Six loose rollers, 1.5 x 2 mm, have to stay spaced and square between a gripper's jaw and its fixed track, three on each flank of a 105° V, and four such sets per gripper make 4,000 holders a year. From the ridge where the fixed flanks meet, the jaw's flanks run parallel at 1.5 mm, and the rollers cover 0.25 to 2.25 mm along them. The jaw's web lies 1.06 mm in front of the ridge, and the flank of the seat that holds the track closes the gap 2.67 mm along at the fixed flank and 3.07 mm along at the jaw's. Along the travel, measured from the gripper's centre, a screw head blocks the way at 12.45 mm and an identical set works on the other side of the centre. The holder floats 1.63 mm, half the drive's stroke, and carries no load but grease drag, at -35 to 80 °C. Rollers must not fall out while the set is pushed in from the end.

Snap-in pockets and 4,000 pieces a year point to moulding, and PA6 gives enough to let a roller pass. The mould's parting runs slantwise through the windows, so it needs no slides. The lips are still undercuts of 0.085 mm a side, about twice what a roller asks of them, and must spring off the steel while the part is warm; the first shots have to show that they come off whole and to size.

The V-shaped wall is 1 mm thick, which leaves 0.25 mm to the flanks on either side. Each window is 1.58 mm round inside with lips 1.41 mm apart, so a 1.5 mm roller snaps in and stays. At a pitch of 2.4 mm, 0.82 mm of plastic remains between pockets.

The roller block is 7.6 mm long. A tongue 1.2 mm wide adds 3 mm at the inner end, and so fills the room between the centre and the screw head, less the travel. With the jaws shut, opposite tongues stand 0.3 mm apart, so neither set can creep inward. With its rollers where they belong, a cage put in the wrong way round sticks out of the body, which shows the mistake.

The part in CadQuery (millimetres):

```python
"""Roller cage. Origin: on the ridge of the way (the fixed track) that it straddles, at the middle of the roller block; x points away from the gripper's centre. Its tongue, at -x, goes in first; put in the other way round, it sticks out of the body."""

from math import cos, radians, sin, tan
import cadquery as cq

JAW_STROKE = 3.15  # of each jaw
STROKE = JAW_STROKE + 0.1  # of the piston, which first takes up the drive pins' play
VEE = 105
FLANK = 90 - VEE / 2
SLOPE = tan(radians(FLANK))
ROLLER_D, ROLLER_L = 1.5, 2
ROLLERS, ROLLER_PITCH, ROLLER_AT = 3, 2.4, 1.25  # a flank, all on the open jaw's track; the last from the way's ridge
TRACK_GAP = ROLLER_D - 0.001  # under the preload of 40 N a roller
WAY_L = 24.7
CAGE_L, CAGE_T = 7.6, 1
CAGE_LEG_INNER, CAGE_LEG_OUTER = 2.65, 2.9  # from the way's ridge; the tip runs beside the seat's flank
CAGE_SPINE, CAGE_SPINE_T = 0.05, 0.85  # the first from the way's ridge
CAGE_INNER, CAGE_OUTER = (TRACK_GAP - CAGE_T) / 2, (TRACK_GAP + CAGE_T) / 2
WINDOW_D, WINDOW_L, WINDOW_R = ROLLER_D + 0.08, ROLLER_L + 0.1, 0.2
WINDOW_LIPS = ROLLER_D - 0.09
CAGE_OPEN_X = WAY_L / 2 - CAGE_L / 2
TONGUE_W, TONGUE_GAP = 1.2, 0.3  # when shut, the tongues of two cages face each other, so that neither creeps inward
TONGUE_L = CAGE_OPEN_X - STROKE / 2 - CAGE_L / 2 - TONGUE_GAP / 2
SIDES = (1, -1)


def on_flank(along, off):
    """(y, z) from a way's ridge, for a point along its upper flank and off it toward the jaw."""
    a = radians(FLANK)
    return along * sin(a) - off * cos(a), along * cos(a) + off * sin(a)


def roller_places():
    """In a cage: each roller's middle, with z along its axis."""
    y, z = on_flank(ROLLER_AT, TRACK_GAP / 2)
    return [
        cq.Location(((k - (ROLLERS - 1) / 2) * ROLLER_PITCH, y, side * z), (-side * FLANK, 0, 0))
        for side in SIDES
        for k in range(ROLLERS)
    ]


def spine(y, off):
    return y, (y + off / cos(radians(FLANK))) / SLOPE


leg = [
    spine(-CAGE_SPINE, CAGE_INNER),
    on_flank(CAGE_LEG_INNER, CAGE_INNER),
    on_flank(CAGE_LEG_OUTER, CAGE_OUTER),
    spine(-CAGE_SPINE - CAGE_SPINE_T, CAGE_OUTER),
]
pocket = cq.Workplane().cylinder(WINDOW_L, WINDOW_D / 2).edges("%CIRCLE").fillet(WINDOW_R)
slot = cq.Workplane().box(WINDOW_LIPS, ROLLER_D, WINDOW_L).edges("|Y").fillet(WINDOW_R)

tongue = (
    cq.Workplane("YZ", origin=(-CAGE_L / 2, -CAGE_SPINE - CAGE_SPINE_T / 2, 0))
    .rect(CAGE_SPINE_T, TONGUE_W)
    .extrude(-TONGUE_L)
)
cage = (
    cq.Workplane("YZ", origin=(-CAGE_L / 2, 0, 0))
    .polyline(leg + [(y, -z) for y, z in reversed(leg)])
    .close()
    .extrude(CAGE_L)
    # the two inner corners at the spine
    .edges(cq.selectors.BoxSelector((-1, -CAGE_SPINE - 0.1, -0.5), (1, -CAGE_SPINE + 0.1, 0.5)))
    .fillet(CAGE_T / 2)
    .union(tongue)
    # the tongue's root
    .edges("|Y")
    .edges(">X")
    .fillet(WINDOW_R)
)
# a slot between the lips, and the round pocket behind them
for place in roller_places():
    cage = cage.cut(slot.val().moved(place)).cut(pocket.val().moved(place))

result = cage
```
